- Holds a robot hand's harness down on the bench unit's tray, so that the arm's movement pulls on no plug or air barb.
- Worst pull: 50 N along the harness, when it snags.
- Datum: the clamp's centre on the tray's top face; x along the harness, y across it.
- Ribbons: five in a stack centred on y = -13, each of twelve 1.2 mm wires at 1.27 mm pitch.
- Air tubes: five of 3 mm outside diameter and 2 mm bore, at y = 3, 7.5, 12, 16.5 and 21. They must stay open.
- Both are to be squeezed to nine tenths of their height.
- The tray is 2 mm sheet with M3 nuts fixed under it at y = ±28. M3 x 12 button-head screws are in stock.
- Ten a year, indoors.

Wires and tubes need different grooves in one bar, and ten bars a year don't pay for a tool. I print it in PA12 powder, grooves upward.

The ribbons share one groove, 15.6 mm wide and 5.4 mm high, which is nine tenths of the stack of five. Each tube has a groove of its own, 3.2 mm wide and 2.7 mm high with a round roof. The tube is pressed by only 0.3 mm, so its bore stays open, and no tube can ride over its neighbour.

The bar is 12 mm long along the harness and 66 mm across, enough to surround the screws. At 8.5 mm high it leaves 3.1 mm over the ribbons. A 12 mm screw then reaches 3.5 mm below the clamp, through the tray and into the nut. The 3.4 mm holes allow for the nuts' positions. Whether the squeeze holds 50 N is to be tested.

The model, in CadQuery:

```python
"""Cable clamp. Squeezes the stacked ribbons and the five tubes onto the tray, so that the arm's travel pulls on no plug or barb."""

import cadquery as cq

SIDES = (1, -1)
TUBE_D = 3  # PU tube 3 x 2
LEAD_IN = 0.5
WIRE_D, WIRE_PITCH, WIRES = 1.2, 1.27, 12  # rainbow ribbon, twelve ways to a digit
GRIP = 0.9

DIGITS = ("thumb", "index", "middle", "ring", "little")  # the clamp uses only their number, one ribbon and one tube to each
SADDLE_SIZE, SADDLE_CORNER_R, SADDLE_SCREWS, SADDLE_HOLE = (12, 66, 8.5), 3, [(0, side * 28) for side in SIDES], 3.4
SADDLE_RIBBONS_Y, SADDLE_TUBES_Y, SADDLE_TUBE_PITCH, SADDLE_TUBE_W = -13, 12, 4.5, 3.2
RIBBON_SLOT = (WIRES * WIRE_PITCH + 0.4, len(DIGITS) * WIRE_D * GRIP)
SADDLE_TUBES = [SADDLE_TUBES_Y + (2 - k) * SADDLE_TUBE_PITCH for k in range(len(DIGITS))]

ribbons = (
    cq.Workplane("YZ")
    .center(SADDLE_RIBBONS_Y, 0)
    .rect(RIBBON_SLOT[0], 2 * RIBBON_SLOT[1])
    .extrude(SADDLE_SIZE[0], both=True)
    .edges("|X")
    .fillet(WIRE_D / 2)
)
tubes = (
    cq.Workplane("YZ")
    .pushPoints([(y, 0) for y in SADDLE_TUBES])
    .slot2D(2 * TUBE_D * GRIP, SADDLE_TUBE_W, 90)
    .extrude(SADDLE_SIZE[0], both=True)
)

clamp = (
    cq.Workplane("XY")
    .box(*SADDLE_SIZE, centered=(True, True, False))
    .edges("|Z")
    .fillet(SADDLE_CORNER_R)
    .faces(">Z")
    .workplane(origin=(0, 0, 0))
    .pushPoints(SADDLE_SCREWS)
    .hole(SADDLE_HOLE)
    .faces(">Z")
    .edges()
    .chamfer(LEAD_IN)
    .cut(ribbons)
    .cut(tubes)
)

result = clamp
```
